Front half of the gear housing on a toy robot. Datum: back of the housing's mounting plate, mid-width, at axle height; x across, y up, z forward, in mm.

- The rear half ends at z 14.5. Its rim is 28.7 wide, y -12.35 to 12.85, with a bulge from x -5.35 to 9.85 down to y -15.35.
- The axle's 10 mm journals turn on y 0, z 14.5, at both sides. The gear on it is 20.7 across.
- A loose 2 mm idler pin at y 8.9, z 4 must be kept in its open seats, at x -4.6 and 9.6.
- The motor cover's tongue, 19.6 wide, enters from above with its front face at z 22, and must be trapped.
- 2.2 x 16 mm tapping screws come from behind at (0, -8.6) and (-9.3, 8.6). Their heads seat at z -3, and the rear half's posts end at z 6.
- Tooth force reaches 20 N when a wheel is forced.
- 100,000 a year.

Closing the housing, completing two bearings and holding down a pin are jobs for one ABS moulding. It parts on the axle's plane, where the rear half ends, so the bearing halves need no slide. They are bored 10.2 mm for the 10 mm journals.

The front is rounded about the gear and stands at z 30.5. With 1.35 mm walls, that leaves about 4 mm in front of the gear's teeth.

Two bosses run back to z 6 and meet the rear half's posts, so the screws clamp post to boss and do not bend the walls. The pilots are 1.7 mm. The screws enter them by 7 mm, of which the point takes nearly 2 mm, so about 5 mm of full thread bites. No screw shows in front.

Two slim fingers reach back to 0.05 mm above the idler pin. The pin cannot climb out of its seats under tooth load, yet the cover still closes on its rim. The upper wall is open to z 22.05, and its edge holds the motor cover's tongue down.

CAD program (build123d, mm):

```python
"""Gear cover."""

from math import radians, sqrt, tan
from build123d import *

AXLE = (-14.5, -29.5)
DRAFT = 0.6
WALL = 1.5
AXLE_Z = -AXLE[0]
PILOT_D = 1.7
BOSS_D = 4.5
PILOT_L = 7
MOTOR_Z = 11
HOOD_W = 23.6
HOOD_H = 22
CASING_W, CASING_Y, CASING_Z = 29, (-12.5, 13), (-3, 30.5)  # the gear housing
CASING_R = (10.5, 13)  # its upper and lower front round
BULGE_X, BULGE_Y = (-5.5, 10), -15.5
SEAM_Y = -5
GEAR_SCREWS, POST_H = [(0, -8.6), (-9.3, 8.6)], 6
MODULE = 0.5
WORM_PITCH_D = 5
WORM_WHEEL_TEETH = 18
PINION_TEETH = 15
GEAR_TEETH = 40
HUB_JOURNAL_D = 10
GEAR_BEARING_D = HUB_JOURNAL_D + 0.2
IDLER_PIN_D = 2
IDLER_SEATS = [(-5.5, -3.7), (8.7, 10.5)]
IDLER_Z = MOTOR_Z - (WORM_PITCH_D + MODULE * WORM_WHEEL_TEETH) / 2
IDLER_Y = sqrt((MODULE * (PINION_TEETH + GEAR_TEETH) / 2) ** 2 - (AXLE_Z - IDLER_Z) ** 2)
BASE = (Align.CENTER, Align.CENTER, Align.MIN)


def slope(height, draft=DRAFT):
    return abs(height) * tan(radians(draft))


def block(xs, ys, z0, z1, mode=Mode.ADD, r=0, draft=DRAFT):
    """A rib or pocket with these sizes at z0, which narrows toward z1."""
    w, d = abs(xs[1] - xs[0]), abs(ys[1] - ys[0])
    with BuildPart(mode=Mode.PRIVATE) as rib:
        with BuildSketch():
            RectangleRounded(w, d, r) if r else Rectangle(w, d)
        extrude(amount=abs(z1 - z0), taper=draft)
    add(Pos(sum(xs) / 2, sum(ys) / 2, z0) * Rot(180 * (z1 < z0), 0, 0) * rib.part, mode=mode)


def post(at, d, z0, z1, mode=Mode.ADD, draft=DRAFT):
    """A boss or hole of diameter d at z0, which narrows toward z1."""
    with Locations(Pos(*at, z0) * Rot(180 * (z1 < z0), 0, 0)):
        if draft:
            Cone(d / 2, d / 2 - slope(z1 - z0, draft), abs(z1 - z0), align=BASE, mode=mode)
        else:
            Cylinder(d / 2, abs(z1 - z0), align=BASE, mode=mode)


def cross_hole(y, z, d, xs, mode=Mode.SUBTRACT):
    with Locations(Pos(sum(xs) / 2, y, z) * Rot(0, 90, 0)):
        Cylinder(d / 2, abs(xs[1] - xs[0]), mode=mode)


def pilot(at, z0, z1):
    """The hole in which a tapping screw cuts its thread. Beyond the screw's reach it only cores the boss."""
    grip = z0 + (PILOT_L if z1 > z0 else -PILOT_L)
    post(at, PILOT_D, z0, grip, Mode.SUBTRACT, draft=0)
    post(at, PILOT_D, grip, z1, Mode.SUBTRACT)


def both(width, middle=0):
    return middle - width / 2, middle + width / 2


def casing_front(xs, ys, front, rounds, edge):
    """A length of the gear housing's rounded front, standing on the axle's plane."""
    with BuildPart(mode=Mode.PRIVATE) as barrel:
        block(xs, ys, AXLE_Z, front)
        for end, radius in zip((-1, 0), rounds):
            fillet(barrel.edges().filter_by(Axis.X).group_by(Axis.Z)[-1].sort_by(Axis.Y)[end], radius)
        sides = barrel.faces().sort_by(Axis.X)
        fillet([e for f in (sides[0], sides[-1]) for e in f.edges() if e.center().Z > AXLE_Z + 0.1], edge)
    return barrel.part


def gear_cover_notches():
    """The front halves of the axle's bearings, and the opening that traps the motor cover's tongue."""
    with BuildPart() as notches:
        cross_hole(0, AXLE_Z, GEAR_BEARING_D, both(CASING_W), Mode.ADD)
        block(both(HOOD_W - 1.2), (IDLER_Y + 2, CASING_Y[1] + 1), AXLE_Z, HOOD_H + 0.05)
    return notches.part


lean = slope(AXLE_Z)  # the rear half's walls have narrowed by this much at its rim

def barrel(inset):
    k = lean + inset
    main = casing_front(both(CASING_W - 2 * k), (CASING_Y[0] + k, CASING_Y[1] - k), CASING_Z[1] - inset, [r - inset for r in CASING_R], 2 - inset)
    bulge = casing_front((BULGE_X[0] + k, BULGE_X[1] - k), (BULGE_Y + k, 8 - k), CASING_Z[1] - 1 - inset, (6 - inset, CASING_R[1] + 1.5 - inset), 2 - inset)
    return [main, bulge]

with BuildPart() as room:
    add(barrel(WALL - lean))
    for at in GEAR_SCREWS:
        post(at, BOSS_D + 2 * slope(CASING_Z[1] - POST_H), CASING_Z[1], POST_H, Mode.SUBTRACT)
    for xs in IDLER_SEATS:
        block(both(1.9, sum(xs) / 2), both(3.8, IDLER_Y), CASING_Z[1], IDLER_Z, Mode.SUBTRACT)
with BuildPart() as cover:
    add(barrel(0))
    seam_z = CASING_Z[1] - CASING_R[1] + sqrt(CASING_R[1] ** 2 - (SEAM_Y - CASING_Y[0] - 0.2 - CASING_R[1]) ** 2)
    block(both(CASING_W - 5), both(0.8, SEAM_Y), seam_z - 1, seam_z + 0.4, draft=0)  # bead across the front
    add(room.part, mode=Mode.SUBTRACT)
    add(gear_cover_notches(), mode=Mode.SUBTRACT)
    for at in GEAR_SCREWS:
        post(at, BOSS_D + 2 * slope(AXLE_Z - POST_H), AXLE_Z, POST_H)
        pilot(at, POST_H, HOOD_H)
    for xs in IDLER_SEATS:  # fingers that keep the idler pin down
        k = slope(CASING_Z[1] - AXLE_Z)
        block(both(1.9 - 2 * k, sum(xs) / 2), both(3.8 - 2 * k, IDLER_Y), AXLE_Z, IDLER_Z + IDLER_PIN_D / 2 + 0.05)

result = cover.part
```
